This rotor takes four air lines from a fixed housing up into a swivel drive's hollow shaft, with a flat signal cable through its middle. Datum: housing underside z = 0.

- Housing: 22 mm bore; air at z 17.8, 22.6, 27.4, 32.2, 6 bar. Cover up to z 2.7.
- Bearing: 15 × 21 × 4, from z 9.5.
- O-rings 19 × 1.5; guide band 22 × 19 × 2.5.
- Tubes: four, 2.5 mm, upright on a 4.4 mm radius at −10°, 100°, 170° and 280°, airtight.
- Shaft above: end at z 38.2, with a 17.1 mm ring from z 39.4. Its dogs reach z 35.5, 4 mm wide at 45° and 3 mm at 225°, 14.4 mm across.
- Cable: 5.5 × 0.2 mm, coiled below z 8.6 in a 27.2 mm well, then up the middle; a 4 mm cord grips it.
- Swing up to 200°.
- 1,200 a year.

Airtight tubes suggest solder, and free-cutting brass C360 takes it and machines fast. Journal, lands and grooves are turned in one chucking, so the O-rings run true to the bearing.

The body is 21.85 mm across in the 22 mm bore. Five O-ring grooves of 19.5 mm, one on each side of every air level, squeeze the 1.5 mm rings by about 16%. The guide band near the top keeps brass off the bore.

Each tube sits 4 mm deep in its socket. Below it a 2.4 mm hole runs down to its level, where a 1.5 mm cross hole leads out. The cable passes between these lines through two overlapping 3.2 mm holes, with about 0.9 mm of brass left beside the sockets.

The foot is a 14.8 mm spool for the coil. A slit lets the cable in over an edge rounded to 2 mm, so it doesn't kink, and a seat beside it takes the cord.

A recess in the top, 17.4 mm wide, clears the shaft's ring. Two pockets of unequal width, with 0.2 mm play, take the dogs one way round only.

CAD program (CadQuery, mm):

```python
"""Union rotor."""

from math import cos, radians, sin, tan
import cadquery as cq

RING_RELIEF = 0.3
LEAD = 0.3  # chamfer at the mouth of a fit
JOURNAL_TIGHT = 0.01  # with js6, between k6 and m6 in the bearing
DOG_ANGLE = 45
DOGS = [(1, 4), (-1, 3)]
INLET_Z, INLET_STEP, INLET_X = 17.8, 4.8, 5
INLETS = [(INLET_X * (-1) ** k, INLET_Z + k * INLET_STEP) for k in range(4)]
UNION_BEARING = (15, 21, 4)
UNION_Z = 9.5
TAPE_T = 0.2
COIL_TOP = 8.6
SLIT_W = 2.1
GRIP_SEAT_D = 3.5
GRIP_R = 4.4
ROTOR_D, ROTOR_Z, ROTOR_SHOULDER_D = 21.85, (3, 39.85), 16.8
ROTOR_RECESS_D, ROTOR_RECESS = 17.4, 2  # takes the shaft's end with its retaining ring
ROTOR_FLOOR = ROTOR_Z[1] - ROTOR_RECESS
SPOOL_D, SPOOL_ROUND = 14.8, 2  # its foot, on which the flat cable winds
RING_GROOVE_D = 19.5
RING_GROOVE_W = 1.8
UNION_RINGS = [INLET_Z + (k - 0.5) * INLET_STEP for k in range(5)]
ROTOR_BAND_Z, ROTOR_BAND_D, ROTOR_BAND_W = 37.55, 19, 2.5
DOG_PLAY, DOG_POCKET, DOG_POCKET_L, DOG_POCKET_R, DOG_CORNER = 0.2, 2.8, 4, 6.2, 1.2
TUBE_R = 4.4
TUBE_SPREAD = 10
TUBE_SOCKET_D, TUBE_SOCKET, TUBE_LINK, CROSS_HOLE = 2.6, 4, 2.4, 1.5
CABLE_WAY, CABLE_WAY_Z, CABLE_HOLE_D = 6, 14.5, 3.2  # round below, two holes side by side between the air lines
LINES = [0, 90, 180, 270]  # each tube and its cross hole stand TUBE_SPREAD degrees to one side of these
UP, DOWN = (0, 0, 1), (0, 0, -1)


def polar(r, angle):
    return r * cos(radians(angle)), r * sin(radians(angle))


TUBE_ANGLES = [a - TUBE_SPREAD * (-1) ** k for k, a in enumerate(LINES)]
TUBES = [polar(TUBE_R, a) for a in TUBE_ANGLES]
CABLE_HOLES = [polar(side * (CABLE_WAY - CABLE_HOLE_D) / 2, DOG_ANGLE) for side in (-1, 1)]
SPOOL_GRIP = (GRIP_R, (TAPE_T - GRIP_SEAT_D) / 2)


def turned(outline):
    """A round piece from the (diameter, z) corners of its half section."""
    return cq.Workplane("XZ").polyline([(d / 2, z) for d, z in outline]).close().revolve(360, (0, 0), (0, 1))


def holes(places, way, steps):
    """The cutters of a stepped hole, given as (diameter, depth) corners, from each place along way."""
    outline = [(0, 0), *steps] + [(0, steps[-1][1])] * (steps[-1][0] > 0)
    cutter = turned(outline).val()
    return cq.Workplane("XY").newObject([cutter.moved(cq.Plane(origin=place, normal=way).location) for place in places])


def level(points, z):
    return [(x, y, z) for x, y in points]


def point_length(d):
    return d / 2 / tan(radians(59))


def plain(d, depth, start=0):
    return [(d, start), (d, depth)]


def drilled(d, depth, start=0):
    return [*plain(d, depth, start), (0, depth + point_length(d))]


def recess(d, depth, lead=LEAD):
    return [(d + 2 * lead, 0), *plain(d, depth, lead)]


def groove(outside, d, middle, width):
    return [(outside, middle - width / 2), (d, middle - width / 2), (d, middle + width / 2), (outside, middle + width / 2)]


PAST = 0.3


def spool():
    """The rotor's foot, slit along x. The flat cable lies on the slit's rounded wall."""
    section = (
        cq.Sketch()
        .circle(SPOOL_D / 2)
        .circle(CABLE_WAY / 2, mode="s")
        .push([(SPOOL_D / 2, (TAPE_T - SLIT_W) / 2)])
        .rect(SPOOL_D, SLIT_W, mode="s")
        .reset()
        .push([SPOOL_GRIP])
        .circle(GRIP_SEAT_D / 2, mode="s")
        .reset()
    )
    return (
        cq.Workplane("XY")
        .placeSketch(section)
        .extrude(COIL_TOP - ROTOR_Z[0])
        .edges("|Z")
        .edges(">X")
        .fillet(SPOOL_ROUND)
    )


def dog_pocket(side, width):
    return (
        cq.Workplane("XY")
        .box(DOG_POCKET_L, width + DOG_PLAY, DOG_POCKET, centered=(True, True, False))
        .edges("|Z")
        .fillet(DOG_CORNER)
        .translate((side * DOG_POCKET_R, 0, ROTOR_FLOOR - DOG_POCKET))
        .rotate((0, 0, 0), (0, 0, 1), DOG_ANGLE)
    )


SPINDLE_D, SPINDLE_TOP = UNION_BEARING[0] + JOURNAL_TIGHT, UNION_Z + UNION_BEARING[2]
ROTOR_STEPS = [(SPOOL_D, UNION_Z - LEAD), (SPINDLE_D, UNION_Z), (SPINDLE_D, SPINDLE_TOP), (ROTOR_SHOULDER_D, SPINDLE_TOP), (ROTOR_SHOULDER_D, SPINDLE_TOP + RING_RELIEF),
               (ROTOR_D - 2 * LEAD, SPINDLE_TOP + RING_RELIEF), (ROTOR_D, SPINDLE_TOP + RING_RELIEF + LEAD)]
ROTOR_GROOVES = [*[(RING_GROOVE_D, z, RING_GROOVE_W) for z in UNION_RINGS], (ROTOR_BAND_D, ROTOR_BAND_Z, ROTOR_BAND_W)]

foot, top = ROTOR_Z
rotor = (
    turned([(0, COIL_TOP), (SPOOL_D, COIL_TOP), *ROTOR_STEPS, *[corner for sizes in ROTOR_GROOVES for corner in groove(ROTOR_D, *sizes)], (ROTOR_D, top - LEAD), (ROTOR_D - 2 * LEAD, top), (0, top)])
    .union(spool().rotate((0, 0, 0), (0, 0, 1), DOG_ANGLE).translate((0, 0, foot)))
    .cut(holes([(0, 0, top)], DOWN, recess(ROTOR_RECESS_D, ROTOR_RECESS)))
    .cut(holes([(0, 0, foot)], UP, drilled(CABLE_WAY, CABLE_WAY_Z - foot)))
    .cut(holes(level(CABLE_HOLES, top), DOWN, plain(CABLE_HOLE_D, top - CABLE_WAY_Z + 1)))
)
for dog in DOGS:
    rotor = rotor.cut(dog_pocket(*dog))
for angle, tube, (x, z) in zip(TUBE_ANGLES, TUBES, INLETS):
    rotor = rotor.cut(holes([(*tube, ROTOR_FLOOR)], DOWN, [*plain(TUBE_SOCKET_D, TUBE_SOCKET), *drilled(TUBE_LINK, ROTOR_FLOOR - z + PAST, TUBE_SOCKET)]))
    rotor = rotor.cut(holes([(*polar(ROTOR_D / 2, angle), z)], (*polar(-1, angle), 0), drilled(CROSS_HOLE, ROTOR_D / 2 - TUBE_R)))

result = rotor
```
